- Closes a robot's hip or ankle bracket behind its roll drive and steadies the drive's rear end.
- Datum: middle of the drive on its roll axis; x toward the drive's long end, y to the rear along the axis, z up, mm.
- Drive: rear face at y 19, M2 threads at (20, ±7.5) and (27.5, 0). A disc 20 across turns on the axis behind that face.
- Bracket: two side walls, inner faces at x −12.5 and 32.5. M2 screws come through them from outside at y 14.5, z −15.5 and −32.
- Below, another drive's leads sweep up to z −31 between x −5 and 25.
- Load: a share of the 4.4 N m stall torque about the roll axis.
- The plate comes off to change the drive.
- 400 a year.

Nuts behind the side walls could not be reached, so this plate carries the threads. It is 2 mm 5052-H32, which gives M2 five turns. It is laser-cut, folded twice into a shallow channel and tapped.

The channel is 44.8 mm wide between walls 45 mm apart. That leaves 0.1 mm a side for sliding in, and the screws close it.

The web reaches up over the drive's end to take its three screws. A cut-out of 10.5 mm radius clears the turning disc by 0.5 mm. If three screws at each end of the drive share the stall torque, each set is loaded about its own middle, at x 22.5. The two screws 7.9 mm from there carry the most, each about 4400 × 7.9 / (2 × (2 × 7.9² + 5²)) = 116 N. In the 2 mm sheet that is a bearing stress of 116 / (2 × 2) = 29 MPa, far below its yield of about 190 MPa.

Between the side flanges the lower edge is arched up to z −30, clear of the leads below. The flanges run on to z −35, past the lower screws. A 31 × 11 mm window opens the web.

CAD program (build123d, mm):

```python
"""Block plate. Closes a leg block behind its servo; thick enough for an M2 thread."""

from build123d import *

T = 1.5
THICK = 2.0
M2 = 2.0
M2_CLEAR = 2.4
FOLD_PLAY = 0.1  # a side, where a folded channel slides over a servo or into another channel; its screws close it
SERVO_W = 20
FACE = 19  # from the middle to either mounting face
CASE_HOLES = [(20, 7.5), (20, -7.5), (27.5, 0)]
YOKE = 22.5
EAR_R = 10.5  # radius of the cut-out round the turning disc
PLATE_START = 7.5  # a plate on a servo's face begins this far from the axis
LEG_OFFSET = 10
BLOCK_TOP = 12
BLOCK_ARCH = 30
PLATE_FOOT, PLATE_TAB, PLATE_FLANGE = 35, 32, 11
FLANGE_SCREWS = [(14.5, -15.5), (14.5, -32)]
X = Vector(1, 0, 0)
Y = Vector(0, 1, 0)
CUT = Mode.SUBTRACT


def contour(*corners):
    """A closed outline through corners (x, y), or (x, y, radius) where it is rounded."""
    points = [c[:2] for c in corners]
    if sum(a[0] * b[1] - b[0] * a[1] for a, b in zip(points, points[1:] + points[:1])) < 0:
        points.reverse()
    with BuildSketch() as outline:
        Polygon(*points, align=None)
        for x, y, radius in (c for c in corners if len(c) == 3):
            fillet(outline.vertices().sort_by_distance((x, y, 0))[0], radius)
    return outline.sketch


def holes(places, d):
    with Locations(*places):
        Circle(d / 2, mode=CUT)


def facing(y):
    """The plane at y on which x and z are drawn; it extrudes toward -y."""
    return Plane.XZ.offset(-y)


def flanks(inside, t=T, middle=0):
    return Plane.YZ.offset(middle + inside), Plane.YZ.offset(middle - inside - t)


def bend(start, end, first, second, t=T):
    """A square bend about the line from start to end, between the flats that face first and second."""
    start, end = Vector(start), Vector(end)
    across = Face(Wire.make_polygon([start + first * t, start + first * 2 * t, end + first * 2 * t, end + first * t]))
    add(Solid.revolve(across, 90, Axis(start, first.cross(second))))


half = YOKE - FOLD_PLAY
inner, outer = LEG_OFFSET - half + 2 * THICK, LEG_OFFSET + half - 2 * THICK
fold = FACE - THICK
with BuildPart() as plate:
    with BuildSketch(facing(FACE + THICK)):
        add(contour((inner, -BLOCK_TOP), (PLATE_START, -BLOCK_TOP, 2), (PLATE_START, SERVO_W / 2), (PLATE_TAB, SERVO_W / 2, 1.5),
                    (PLATE_TAB, THICK - BLOCK_TOP), (outer - 1, THICK - BLOCK_TOP), (outer - 1, -BLOCK_TOP), (outer, -BLOCK_TOP),  # bend relief
                    (outer, -PLATE_FOOT), (outer - 3, -PLATE_FOOT), (outer - 3, -BLOCK_ARCH, 2),
                    (inner + 3, -BLOCK_ARCH, 2), (inner + 3, -PLATE_FOOT), (inner, -PLATE_FOOT)))
        Circle(EAR_R, mode=CUT)
        holes(CASE_HOLES, M2_CLEAR)
        with Locations((LEG_OFFSET, -20.5)):
            RectangleRounded(31, 11, 2, mode=CUT)
    extrude(amount=THICK)
    with BuildSketch(*flanks(half - THICK, THICK, middle=LEG_OFFSET)):
        add(contour((fold, -BLOCK_TOP), (PLATE_FLANGE, -BLOCK_TOP, 1), (PLATE_FLANGE, -PLATE_FOOT, 1), (fold, -PLATE_FOOT)))
        holes(FLANGE_SCREWS, M2)
    extrude(amount=THICK)
    for x, out in ((inner, -X), (outer, X)):
        bend((x, fold, -BLOCK_TOP), (x, fold, -PLATE_FOOT), Y, out, THICK)

result = plate.part
```
